Two pistons in line release a spindle's tool by air at 5 to 6 bar. This is the rear one, and it also passes air to the front one. Make 300 a year. Distances run rearward from the front piston's rear face, at rest; the stroke is 7.5 mm forward.

- Rod: 10.95 mm, through the centre. A self-locking M10 nut, 18.5 mm over corners and 11.4 mm high, seats at 28 mm and clamps both pistons together.
- Fixed partition: from 1.5 to 18 mm, with a 32 mm bore and a seal in it.
- Cylinder behind the partition: 80 mm bore, anodised aluminium. The space between partition and piston is vented.
- Six return springs, 16 mm across on a 28.5 mm radius, end at 26 mm and push back with up to 76 N each.
- Return air: up to 6 bar on the front piston's front face, round a 16 mm rod, also pushes both pistons back.
- End cap: stops the piston at 42 mm on a ring outside 68 mm diameter. Release air arrives inside that ring.

The piston must push the front one and feed it air through a sealed partition. A hub does both, turned in one piece with the head from 6061-T6 and anodised. At 6 bar this stage adds 0.6 × π/4 × (80² - 32²) = 2.5 kN.

- **Hub:** 31.8 mm across, up to the head at 26 mm. After the full stroke the head is still 0.5 mm off the partition. A 1 mm chamfer leads the hub into its seal.
- **Air holes:** two of 4 mm, lengthwise through the hub.
- **Boss:** 18 mm across and 1.5 mm high. It holds the hub's face off the front piston, which would otherwise cover the holes. It also carries the nut's clamp, at 20 N m about 20 / (0.2 × 0.01) = 10 kN. The return air adds up to 0.6 × π/4 × (80² - 16²) = 2.9 kN, more than the 2.5 kN of the release. Together, 12.9 kN presses on 123 mm² there, about 105 MPa; 6061-T6 yields at about 240 MPa. Tighten the nut to no more than 20 N m, for its own seat is only about 58 mm² and then bears about 172 MPa.
- **Well:** 29 mm across and 14 mm deep. It sinks the nut 2.6 mm below the rear face and leaves the air holes open beside it.
- **Head:** 79.7 mm across and 16 mm long, with grooves for a guide band of 80 × 77 × 4 mm and an O-ring of 74 × 3 mm. The band keeps aluminium from rubbing on aluminium.

CAD program (CadQuery, mm):

```python
"""Rear piston."""

import cadquery as cq

EDGE = 0.4  # chamfer on turned edges

DRAW_STROKE = 6.5
CLEARANCE = 1
BORE_D, PISTON_T, PISTON_PLAY, PISTON_HUB_D, BOSS_L, PARTITION_T = 80, 16, 0.3, 32, 1.5, 16.5
SHANK_D = 11
NUT_WELL = 14
TRANSFER_R = 11.5
TRANSFER_D = 4
STROKE = DRAW_STROKE + CLEARANCE
HUB_L = BOSS_L + PARTITION_T + STROKE + 0.5
LENGTH = HUB_L + PISTON_T
BAND_ROOT, BAND_AT, BAND_W, PISTON_SEAL_AT = 77, 4, 4, 11
PISTON_GROOVES = [(BAND_ROOT, BAND_AT, BAND_W), (BORE_D - 5.2, PISTON_SEAL_AT, 3.6)]

BOSS_R = 18 / 2
HUB_R = (PISTON_HUB_D - 0.2) / 2
HUB_EDGE = 1
PISTON_R = (BORE_D - PISTON_PLAY) / 2
SHANK_R = SHANK_D / 2
WELL_R = 29 / 2
WELL_Z = LENGTH - NUT_WELL

# half section: up the outside, back down the bore
profile = [
    (BOSS_R - EDGE, 0),
    (BOSS_R, EDGE),
    (BOSS_R, BOSS_L),
    (HUB_R - HUB_EDGE, BOSS_L),
    (HUB_R, BOSS_L + HUB_EDGE),
    (HUB_R, HUB_L),
    (PISTON_R - EDGE, HUB_L),
    (PISTON_R, HUB_L + EDGE),
    (PISTON_R, LENGTH - EDGE),
    (PISTON_R - EDGE, LENGTH),
    (WELL_R + EDGE, LENGTH),
    (WELL_R, LENGTH - EDGE),
    (WELL_R, WELL_Z),
    (SHANK_R + EDGE, WELL_Z),
    (SHANK_R, WELL_Z - EDGE),
    (SHANK_R, EDGE),
    (SHANK_R + EDGE, 0),
]
piston = cq.Workplane("XZ").polyline(profile).close().revolve(360, (0, 0), (0, 1))

for d, z, width in PISTON_GROOVES:
    groove = (
        cq.Workplane("XY", origin=(0, 0, HUB_L + z - width / 2))
        .circle(BORE_D / 2 + 1)
        .circle(d / 2)
        .extrude(width)
    )
    piston = piston.cut(groove)

# release air to the front piston
transfers = (
    cq.Workplane("XY")
    .pushPoints([(TRANSFER_R, 0), (-TRANSFER_R, 0)])
    .circle(TRANSFER_D / 2)
    .extrude(LENGTH)
)
piston = piston.cut(transfers)

result = piston
```
